Under a mower's stop button, one part must do two things: keep the button from being pushed out by its springs, and press two switches.

Origin: midway between the button's two posts, at the level of their ends, z up. The posts are at x ±24, 5.9 mm across, with 2.3 mm pilot holes. Two fixed ribs, 1.4 thick, run along y = ±15 from x −28 to 28, and end at z = 0. The part must bear up against both. The switch plungers are at x ±36, y 0, with their tips at z −1.4. They trip after 0.8 mm and bottom at 2.1. The switch bodies' tops are at z −3.7. Two fixed screw bosses, about 6.5 mm across, stand at x ±42, y −15, and reach down past the part.

The button travels 2 mm down. Pressed at its front or rear edge, 18 mm from the posts, that edge sinks 3 mm while the far rib acts as the pivot; both switches must still trip. The springs push up with 9 N in all. The space is damp at times. 20,000 a year.

The thickness is what makes or breaks this part. In a straight press a plate of thickness t drives the plungers in by 0.6 + t, which must stay under 2.1, so t is below 1.5. Pressed at an edge, the plate's middle sinks 3 x 15 / 33 = 1.36 mm, and the plungers go in by t − 0.04. To pass 0.8, t must exceed 0.84. Strip of 1.2 mm sits between: 1.8 mm straight, about 1.2 mm from an edge. At full travel it still clears the switch bodies by 0.5.

A flat blank is enough. It is 80 mm long, so it covers the plungers at ±36, and 32 wide, so it bears on the ribs at ±15. The corners are cut back where nothing touches; left uncut, two of them would hit the screw bosses. Two 3.3 mm holes take the screws into the posts.

Stainless 304 needs no coating in the damp, and the blanks are tumbled to take off the burr.

The model, in CadQuery:

```python
"""Button yoke. Screwed under the button's posts; it works both stop switches.
Drawn with its underside at z = 0; in place its top is at the brief's z = 0, against the posts' ends"""

import cadquery as cq

SMALL_CLEAR = 3.3
YOKE = [(28, -16), (40, -5), (40, 5), (28, 16)]
YOKE_R = 3
YOKE_T = 1.21
BUTTON_POST_X = 24


def both(corners):
    """A symmetric outline from its right half."""
    return [*corners, *((-x, y) for x, y in corners[::-1] if x)]


yoke = (
    cq.Workplane("XY")
    .polyline(both(YOKE))
    .close()
    .extrude(YOKE_T)
    .edges("|Z")
    .fillet(YOKE_R)
    .faces(">Z")
    .workplane(origin=(0, 0, YOKE_T))
    .pushPoints([(-BUTTON_POST_X, 0), (BUTTON_POST_X, 0)])
    .hole(SMALL_CLEAR)
)

result = yoke
```
